The formed plastic nose of a robot needs a firm hold low down, where people hit the stop button with up to 100 N. This bracket ties it to a 40 mm square frame tube. The tube's inner side face has two M5 threads at mid-height, 15 and 45 mm from its end. The nose's inner skin has its M4 screw 121 mm beyond that end, 91 mm below the tube's axis and 15 mm outboard of the inner side face. There the skin faces 21 degrees outboard of straight ahead. The screw is driven from outside, with no access behind. A hundred are needed yearly.

The bracket must reach forward and down, then turn to face the skin. Cut from 4 mm mild steel, it lies flat on the tube's inner side and runs as a sloping arm past the tube's end. A lug 28 mm wide is bent back through 111 degrees, so it lies parallel to the skin with 0.2 mm to spare.

Since nobody can hold a nut there, the lug is tapped M4 through its full thickness. If one bracket takes the whole 100 N, the lug's bend, 17.7 mm from the screw, sees 1,770 / 75 = 24 MPa.

The two holes at the tube are 6.6 mm for M5 screws, which lets the nose be lined up before tightening. After bending the bracket is tumbled and powder coated, with the M4 thread plugged to keep it clean.

CAD program (FreeCAD, mm):

```python
"""Left stay, drawn in its place on the robot: x and y start at the robot's middle, z at the floor, and -x is forward.
The tube ends at x = -500; its axis is at z = 170 and its inner side face at y = -127."""

import math
import FreeCAD as App
import Part
from FreeCAD import Vector

FAR = Vector(0, 1, 0)


def sin(a):
    return math.sin(math.radians(a))


def cos(a):
    return math.cos(math.radians(a))


BODY_Y = 170
SHELL = 3
NOSE_X = 650
NOSE_R = 400
STAY_ANGLE, STAY_Z, STAY_T, STAY_X = 21, 79, 4, (455, 485)
TUBE = 40
FRAME_X, FRAME_Y, FRAME_Z = 500, BODY_Y - SHELL - TUBE / 2, 170
FRAME_TOP, FRAME_LOW, FRAME_IN = FRAME_Z + TUBE / 2, FRAME_Z - TUBE / 2, FRAME_Y - TUBE / 2


def bore(points, way, d, depth):
    """Round holes into a face that looks along way."""
    return [Part.makeCylinder(d / 2, depth, p, way * -1) for p in points]


def level(z):
    return App.Placement(Vector(0, 0, z), App.Rotation())


def outline(plane, points):
    """A closed outline; a third number rounds that corner."""
    corners = [plane.multVec(Vector(p[0], p[1], 0)) for p in points]
    rounds = []
    for k, p in enumerate(corners):
        if len(points[k]) > 2:
            r = points[k][2]
            a = (corners[k - 1] - p).normalize()
            b = (corners[(k + 1) % len(corners)] - p).normalize()
            half = a.getAngle(b) / 2
            reach = r / math.tan(half)
            middle = p + (a + b).normalize() * (r / math.sin(half) - r)
            rounds.append((p + a * reach, middle, p + b * reach))
        else:
            rounds.append((p, None, p))
    edges = []
    for k, (start, middle, end) in enumerate(rounds):
        edges.append(Part.LineSegment(rounds[k - 1][2], start).toShape())
        if middle is not None:
            edges.append(Part.Arc(start, middle, end).toShape())
    return Part.Face(Part.Wire(edges))


def strip(plane, line, t, r):
    """The section of bent sheet about its middle line, with inside radius r."""
    line = [Vector(x, y, 0) for x, y in line]
    ways = [(b - a).normalize() for a, b in zip(line, line[1:])]
    faces = {1: [], -1: []}
    for k, p in enumerate(line):
        a, b = ways[max(k - 1, 0)], ways[min(k, len(ways) - 1)]
        across = Vector(-(a + b).y, (a + b).x, 0) * (1 / (1 + a.dot(b)))
        turn = a.cross(b).z
        for s in faces:
            q = p + across * (s * t / 2)
            if 0 < k < len(ways):
                faces[s].append((q.x, q.y, r if s * turn > 0 else r + t))
            else:
                faces[s].append((q.x, q.y))
    return outline(plane, faces[1] + faces[-1][::-1])


def band_screw(side):
    way = Vector(-cos(STAY_ANGLE), side * sin(STAY_ANGLE), 0)
    return Vector(NOSE_R - NOSE_X, 0, STAY_Z) + way * NOSE_R, way


def make_right_stay():
    """The same bracket for the right side; the left one is its mirror image."""
    screw, way = band_screw(1)
    along = Vector(sin(STAY_ANGLE), cos(STAY_ANGLE), 0)
    spot, y = screw - way * (SHELL + 0.2 + STAY_T / 2), FRAME_IN - STAY_T / 2
    corner, tip = spot - along * ((spot.y - y) / along.y), spot + along * 10

    bend = strip(level(STAY_Z - 14), [(corner.x + 25, y), (corner.x, y), (tip.x, tip.y)], STAY_T, STAY_T)
    bend = bend.extrude(Vector(0, 0, 28))

    web = [
        (corner.x + 25, STAY_Z - 14),
        (corner.x + 25, STAY_Z + 14),
        (-FRAME_X - 20, FRAME_TOP - 4, 10),
        (12 - STAY_X[0], FRAME_TOP - 4, 4),
        (12 - STAY_X[0], FRAME_LOW + 4, 4),
        (-FRAME_X - 5, FRAME_LOW + 4, 10),
    ]
    upright = App.Placement(Vector(0, FRAME_IN, 0), App.Rotation(Vector(1, 0, 0), 90))
    web = outline(upright, web).extrude(FAR * -STAY_T)

    stay = bend.fuse(web).removeSplitter()
    holes = bore([Vector(-x, FRAME_IN, FRAME_Z) for x in STAY_X], FAR, 6.6, STAY_T)
    holes += bore([spot + way * STAY_T], way, 4, 2 * STAY_T)
    return stay.cut(holes)


result = make_right_stay().mirror(Vector(0, 0, 0), Vector(0, 1, 0))
Part.show(result)
```
